There is an opening in the drone's belly through which the workshop reaches a servo and some screws. Design the cover that closes it.

The opening is 81.2 mm long and 141.2 mm across, with 5.6 mm corners, in a 1 mm skin. Behind it, 0.15 mm deeper than the skin's inside, a glued-in frame 4.5 mm thick makes a ledge. Its inner edge is a 73 × 133 mm rectangle with 13 mm corner radii, so there is more land at the corners. It can take 2.2 mm tapping screws.

The belly is curved both ways. From the middle of the opening it drops 8 mm to the front edge, and rises 10 mm to the rear edge and 5 mm to each side. The cover should continue that surface. It sees an 18 m/s airflow, sun to 60 °C and frequent removal. 200 a year.

A flat sheet would not follow a surface curved both ways, and a forming tool for one small cover is hard to justify at 200 a year. So I print it in ASA, which stands the sun.

It is 80 × 140 mm with 5 mm corners, which leaves 0.6 mm all round. The wall is 1.4 mm and follows the belly's curve. The inner face lies level with the skin's inside, just off the ledge, and the outer face stands 0.4 mm proud of the skin.

Four 2.6 mm holes sit 4.5 mm in from the edges at the corners. There the ledge is widest and leaves about 3 mm of frame round each screw's pilot hole. Along the sides the ledge is only 3.5 mm wide and supports the edge without screws.

The model, in CadQuery:

```python
"""Service cover, drawn where it sits on the drone, outer face down.

x runs forward to the drone's nose at 0, y out to the left wing, and z up from the wing's chord plane.
The middle of the opening lies at x = -509, y = 0 and about z = -54.
"""

import math
import cadquery as cq

ROOT_Y = 215
TIP_Y = 955
BODY_WALL = 1.0
SEAM = 0.1
LEADING = [(-30, -6), (0, 0), (30, -6), (60, -27), (85, -60), (105, -98), (130, -150), (160, -195), (190, -226), (ROOT_Y, -244),
           (300, -289), (500, -396), (700, -503), (790, -552), (860, -598), (910, -639), (TIP_Y, -684)]  # y, x
TRAILING = [(0, -688), (56, -688), (66, -682), (85, -660), (125, -626), (170, -607), (200, -603), (ROOT_Y, -604)]  # y, x
SWEEP = 18.6  # trailing edge and hinge line
EDGE, WEDGE, WEDGE_L = 0.6, 0.075, 60  # half the trailing edge; slope and length of the straight run ahead of it
CAMBER = {1: 0.206, -1: 0.007}  # fullness of the section above and below
REFLEX = 0.04  # rise of the mean line to the trailing edge; it trims the wing for cruise with the balance point at x = -395
CROWN = {1: [(-688, 0), (-640, 18), (-540, 34), (-440, 47), (-340, 59), (-260, 67), (-190, 70), (10, 70)],  # x, height of the deck
         -1: [(-688, 0), (-640, 16), (-540, 46), (-440, 66), (-340, 74), (-260, 75), (-190, 75), (10, 75)]}  # depth of the keel
CROWN_SPAN = {1: 320, -1: 230}  # where deck and belly would fall to the chord plane
NOSE = {1: (190, 3.4), -1: (290, 1.7)}  # length and bluntness of the nose, above and below
SHOULDER = [(-688, 72), (-540, 110), (-400, 129), (-250, 133), (10, 133)]  # x, half the width of the pod
BLEND, BLEND_OUT = 76, {1: 38, -1: 30}  # run from pod to wing, and its end outside the shoulder
NACELLE_Y, NACELLE_END, NACELLE_R = 162, -689, 32
NACELLE = [(NACELLE_END, NACELLE_R), (-640, NACELLE_R), (-595, 31), (-550, 26.5), (-515, 20), (-490, 12.5), (-476, 5)]  # x, radius
FAIRING_H, FAIRING_W = 7, 14  # fillet between nacelle and wing
SERVICE_X = -509
SERVICE = (80, 140)
SERVICE_T = 1.4
TAN_SWEEP = math.tan(math.radians(SWEEP))


def spaced(first, last, step):
    count = max(round(abs(last - first) / step), 4)
    return [first + (last - first) * k / count for k in range(count + 1)]


def corners(length, width, x=0, y=0):
    return [(x + i * length / 2, y + j * width / 2) for i in (1, -1) for j in (1, -1)]


def faired(rows, at):
    """The value at a station, on a smooth curve through rows of (station, value) that never overshoots them."""
    k = min(max(sum(r[0] <= at for r in rows) - 1, 0), len(rows) - 2)
    rates = [(rows[i + 1][1] - rows[i][1]) / (rows[i + 1][0] - rows[i][0]) for i in (max(k - 1, 0), k, min(k + 1, len(rows) - 2))]
    p, q = (2 * a * b / (a + b) if a * b > 0 else 0 for a, b in zip(rates, rates[1:]))
    (x0, a), (x1, b) = rows[k], rows[k + 1]
    h, t = x1 - x0, (at - x0) / (x1 - x0)
    return (1 + 2 * t) * (1 - t) ** 2 * a + t * (1 - t) ** 2 * h * p + t * t * (3 - 2 * t) * b + t * t * (t - 1) * h * q


def ease(t):
    t = min(max(t, 0), 1)
    return t * t * (3 - 2 * t)


def leading(y):
    return faired(LEADING, abs(y))


def trailing(y):
    return faired(TRAILING, abs(y)) if abs(y) < ROOT_Y else TRAILING[-1][1] - (abs(y) - ROOT_Y) * TAN_SWEEP


def aerofoil(s, chord, side):
    """Height of the reflexed section at the fraction s of its chord; side is 1 above and -1 below."""
    nose = min(s * chord / max(chord - WEDGE_L, 0.6 * chord), 1)
    return (EDGE + (WEDGE - side * REFLEX) * chord * (1 - s)) * math.sqrt(nose * (2 - nose)) + CAMBER[side] * chord * math.sqrt(nose) * (1 - nose) ** 2.2


def height(s, y, side):
    """Height of the skin: the wing's section, blended into the pod and raised round the nacelles."""
    y, chord = abs(y), leading(y) - trailing(y)
    if y >= ROOT_Y:
        return aerofoil(s, chord, side)
    x, root_chord = leading(y) - s * chord, leading(ROOT_Y) - trailing(ROOT_Y)
    wing = aerofoil(s, root_chord + (chord - root_chord) * math.exp((y - ROOT_Y) / 150), side)
    length, bluntness = NOSE[side]
    nose = math.sqrt(1 - (1 - min(s * chord / (length - 0.6 * math.hypot(y, 10)), 1)) ** bluntness)
    crown = faired(CROWN[side], x + (trailing(0) - trailing(y)) * s ** 6)
    pod = (EDGE + crown * (1 - (y / CROWN_SPAN[side]) ** 2)) * nose
    body = wing + (pod - wing) * ease((faired(SHOULDER, x) + BLEND_OUT[side] - y) / BLEND)
    radius = faired(NACELLE, x) if x < NACELLE[-1][0] else 0
    return body + FAIRING_H * ease((radius - body) / 20) * ease((radius + FAIRING_W - abs(y - NACELLE_Y)) / 20) * ease((1 - s) * chord / 40)


def surface(x, y, side):
    return height(min(max((leading(y) - x) / (leading(y) - trailing(y)), 0), 1), y, side)


def outward(x, y, side):
    return cq.Vector(surface(x - 0.5, y, side) - surface(x + 0.5, y, side), surface(x, y - 0.5, side) - surface(x, y + 0.5, side), side).normalized()


def skin_z(x, y, side, depth=0):
    """Height at which a layer lies that is depth inside the outer skin."""
    return side * (SEAM + surface(x, y, side)) - depth / outward(x, y, side).z


def on_skin(x, y, side, depth=0):
    """A place square to the skin, z outward and x forward."""
    normal = outward(x, y, side)
    return cq.Plane(cq.Vector(x, y, skin_z(x, y, side)) - normal * depth, cq.Vector(1, 0, 0) - normal * normal.x, normal)


def even_spline(points):
    return cq.Edge.makeSpline(points, parameters=list(range(len(points))))


def patch(front, rear, side, depth, base=0):
    """A solid between a layer of the skin and the height base; front and rear are (x, least y, greatest y)."""
    wires, count = [], max(round((rear[2] - rear[1]) / 8), 6)
    for x in spaced(front[0], rear[0], 10):
        y0, y1 = (a + (b - a) * (x - front[0]) / (rear[0] - front[0]) for a, b in zip(front[1:], rear[1:]))
        points = [cq.Vector(x, y, skin_z(x, y, side, depth)) for y in (y0 + (y1 - y0) * k / count for k in range(count + 1))]
        sides = cq.Wire.makePolygon([points[-1], cq.Vector(x, y1, base), cq.Vector(x, y0, base), points[0]])
        wires.append(cq.Wire.assembleEdges([even_spline(points), *sides.Edges()]))
    return cq.Solid.makeLoft(wires)


def over(x, length, width, y=0):
    """The ends of a patch that covers a rectangle."""
    return [(x + k * (length / 2 + 4), y - width / 2 - 4, y + width / 2 + 4) for k in (1, -1)]


def panel(outline, ends, depth, side=1, thickness=BODY_WALL):
    """A piece of skin cut to an outline, with its outer face at depth."""
    return (
        outline
        .intersect(cq.Workplane(obj=patch(*ends, side, depth)))
        .cut(cq.Workplane(obj=patch(*ends, side, depth + thickness, -5 * side)))
    )


SERVICE_SCREWS = [on_skin(x, y, -1, BODY_WALL - SERVICE_T) for x, y in corners(SERVICE[0] - 9, SERVICE[1] - 9, SERVICE_X)]

service_plan = cq.Workplane("XY", origin=(SERVICE_X, 0, 0)).box(*SERVICE, 200).edges("|Z").fillet(5)

cover = panel(service_plan, over(SERVICE_X, *SERVICE), BODY_WALL - SERVICE_T, -1, SERVICE_T)
for screw in SERVICE_SCREWS:
    cover = cover.cut(cq.Workplane(screw).workplane(offset=-4).circle(1.3).extrude(8))

result = cover
```
